Grip on a smooth indoor ring decides how hard this 320 g sumo robot can push, and each of its two tyres passes up to 0.025 N m. The tyre sits on an aluminium hub 26.6 mm in diameter and 20.8 mm long, with two grooves 2 mm wide and 0.7 mm deep, centred 3 and 8 mm from its inner end. Its surface is knurled from 1 to 10 mm from that end. An M4 set screw lies radially in the hub, 13.5 mm from the same end, and must stay reachable with a 2 mm hexagon key. The axle turns at 300 rpm and the robot should exceed 0.45 m/s; a battery slides out past the tyre 17 mm ahead of the axle. Make 1,200 a year.

Speed and battery bracket the diameter: 0.45 m/s at 300 rpm needs at least 29 mm, and the battery's path allows 34. At 33 mm the tyre runs at 0.52 m/s and leaves 0.5 mm to the battery.

Silicone is soft and grips a smooth ring well. It is moulded directly on the hub, so the rubber fills the grooves and forms two ridges that hold it sideways without a separate gluing step. The ridges run right round and can't carry the torque; the rubber also fills the hub's knurl, which keeps the tyre from creeping round and taking the key hole away from the set screw. The wall is 3.2 mm thick, enough to give a little on the ring. The tread is plain and 20 mm wide, covering nearly the whole hub, with 0.5 mm radii at its edges.

A 5 mm radial hole over the set screw lets the key through. A side pin in the mould forms it and keeps silicone out of the thread. The hole interrupts the tread once a turn, but takes only a quarter of its width.

CAD program (build123d, mm):

```python
"""Tyre."""

from build123d import *

UP = (Align.CENTER, Align.CENTER, Align.MIN)
TYRE_D, TYRE_W, TYRE_EDGE = 33, 20, 0.5
HUB_D = 26.6
GROOVES, GROOVE_W, GROOVE_DEPTH = (3, 8), 2, 0.7  # they key the tyre
SET_SCREW_AT = 13.5
KEY_HOLE_D = 5

with BuildPart() as tyre:
    Cylinder(TYRE_D / 2, TYRE_W, align=UP)
    fillet(tyre.edges().filter_by(GeomType.CIRCLE), TYRE_EDGE)
    Hole(HUB_D / 2)
    with BuildSketch(Plane.XZ):
        with Locations(*[(HUB_D / 2, z) for z in GROOVES]):
            Rectangle(2 * GROOVE_DEPTH, GROOVE_W)
    revolve(axis=Axis.Z)
    with Locations(Location((0, 0, SET_SCREW_AT), (-90, 0, 0))):
        Cylinder(KEY_HOLE_D / 2, TYRE_D, align=UP, mode=Mode.SUBTRACT)  # the key reaches the set screw here

result = tyre.part
```
